This plate joins the two side frames of a small quadcopter and carries its 250 g battery; 400 are needed a year. From the aircraft's centre, with x left and y toward the tail, M2-threaded posts stand below it at (±12.5, ±50.5), (±18.5, 76.5) and (±6, -35) mm, and each motor's thrust puts 0.32 N·m into it near y ±50. A live circuit board hangs 4.9 mm below on M2 screws at (±18.03, 0) and (0, ±18.03), an aerial jack with a 1/4-36 thread stands at (24.8, 16.2) with a spare place opposite, and a flat 30 mm wide battery pad covers the top from y -36 to 77. A camera mounting 15.4 mm wide rises through the plate's level ahead of y -52.5, and another piece starts at y 80.3.

The plate has to be flat on top, insulating over a live board, and stiff enough to tie the sides together. Phenolic laminate, 2.5 mm thick, does this at half the density of aluminium. If a strip only 20 mm wide takes a motor's 315 N·mm, the stress is 315 / (20 × 2.5² / 6) = 15 MPa, low for phenolic.

It is routed, with all screw sinks on the upper face. Eight holes are countersunk for the posts. The four board holes have 4 mm counterbores, 1.3 mm deep, which leave 1.2 mm under each head, so the pad lies flat.

The body is 31 mm wide and widens to 43 mm at the tail posts. Small ears reach the two outer board screws, and lugs carry the aerial hole and the spare hole, both of 6.5 mm. The jack's thread measures 6.35 mm, so a spare hole of 5.5 mm would be 0.85 mm too small for it. A 16.6 mm notch at the front clears the camera mounting by 0.6 mm a side.

The part in FreeCAD (millimetres):

```python
"""Spine."""

import math
import FreeCAD as App
import Part
from FreeCAD import Vector

SPINE_T = 2.5
CORNER_R = 1.5
INNER_POST = (12.5, 50.5)
TAIL_POST = (18.5, 76.5)
BODY_POST = (6, -35)
M2_CLEAR = 2.2
M2_SINK = 4.5
SPINE_HALF, SPINE_REAR, SPINE_REAR_HALF, SPINE_FLARE_Y = 15.5, 79.8, 21.5, 56
NOTCH_HALF, NOTCH_Y, EAR_R, EAR_BLEND_Y = 8.3, -48, 4.2, -38
STACK_PITCH = 25.5  # whoop board pattern, 25.5 square, M2
STACK_R = STACK_PITCH / math.sqrt(2)
STACK_EAR_R, STACK_EAR_ROOT = 4.3, (-8.5, 7.5)
STACK_BORE_D, STACK_BORE_DEEP = 4, 1.3
SMA_AT, SMA_LUG_R = (24.8, 16.2), 5.9
SMA_HOLE_D = 6.5  # for an SMA bulkhead, 1/4-36, on either side
SIDES = (1, -1)


def polar(radius, angle):
    return radius * math.cos(math.radians(angle)), radius * math.sin(math.radians(angle))


def pair(point):
    """A place and its mirror image across the middle of the aircraft."""
    return [(side * point[0], point[1]) for side in SIDES]


INNER_POSTS = [(x, end * y) for end in (-1, 1) for x, y in pair(INNER_POST)]
SPINE_SINKS = INNER_POSTS + pair(TAIL_POST) + pair(BODY_POST)
STACK_HOLES = [polar(STACK_R, angle) for angle in range(0, 360, 90)]


def rounded_outline(corners):
    """A symmetric outline from the (x, y, radius) corners of its +x half, front to rear."""
    corners = corners + [(-x, y, r) for x, y, r in reversed(corners) if x]
    points = [Vector(x, y, 0) for x, y, _ in corners]
    arcs = []
    for i, (x, y, r) in enumerate(corners):
        point = points[i]
        back = (points[i - 1] - point).normalize()
        ahead = (points[(i + 1) % len(points)] - point).normalize()
        half = back.getAngle(ahead) / 2
        reach = r / math.tan(half)
        middle = point + (back + ahead).normalize() * (r / math.sin(half) - r)
        arcs.append((point + back * reach, middle, point + ahead * reach))
    edges = []
    for i, (start, middle, end) in enumerate(arcs):
        edges.append(Part.Arc(start, middle, end).toShape())
        edges.append(Part.LineSegment(end, arcs[(i + 1) % len(arcs)][0]).toShape())
    return Part.Face(Part.Wire(edges))


ear_x, ear_y = INNER_POST[0] + EAR_R, -INNER_POST[1] - EAR_R
lug_x, (lug_front, lug_rear) = SMA_AT[0] + SMA_LUG_R, (SMA_AT[1] - SMA_LUG_R, SMA_AT[1] + SMA_LUG_R)
corners = [  # x, y, radius
    (NOTCH_HALF, NOTCH_Y, CORNER_R), (NOTCH_HALF, ear_y, CORNER_R), (ear_x, ear_y, EAR_R), (ear_x, -INNER_POST[1] + 3, 10),
    (SPINE_HALF, EAR_BLEND_Y, 20), (SPINE_HALF, STACK_EAR_ROOT[0], 3), (STACK_R + STACK_EAR_R * math.sqrt(2), 0, STACK_EAR_R),
    (SPINE_HALF, STACK_EAR_ROOT[1], 1.2), (SPINE_HALF, lug_front, 1.2), (lug_x, lug_front, SMA_LUG_R - 0.1), (lug_x, lug_rear, SMA_LUG_R - 0.1),
    (SPINE_HALF, lug_rear, CORNER_R), (SPINE_HALF, SPINE_FLARE_Y + 4, 30), (SPINE_REAR_HALF, TAIL_POST[1] - 1.5, 4), (SPINE_REAR_HALF, SPINE_REAR, 2.5)]
spine = rounded_outline(corners).extrude(Vector(0, 0, SPINE_T))

holes = []
for x, y in SPINE_SINKS:
    holes.append(Part.makeCylinder(M2_CLEAR / 2, SPINE_T, Vector(x, y, 0)))
    # 90 degree countersink, as deep as its radius
    holes.append(Part.makeCone(0, M2_SINK / 2, M2_SINK / 2, Vector(x, y, SPINE_T - M2_SINK / 2)))
for x, y in STACK_HOLES:
    holes.append(Part.makeCylinder(M2_CLEAR / 2, SPINE_T, Vector(x, y, 0)))
    holes.append(Part.makeCylinder(STACK_BORE_D / 2, STACK_BORE_DEEP, Vector(x, y, SPINE_T - STACK_BORE_DEEP)))
for x, y in pair(SMA_AT):
    holes.append(Part.makeCylinder(SMA_HOLE_D / 2, SPINE_T, Vector(x, y, 0)))

result = spine.cut(holes)
Part.show(result)
```
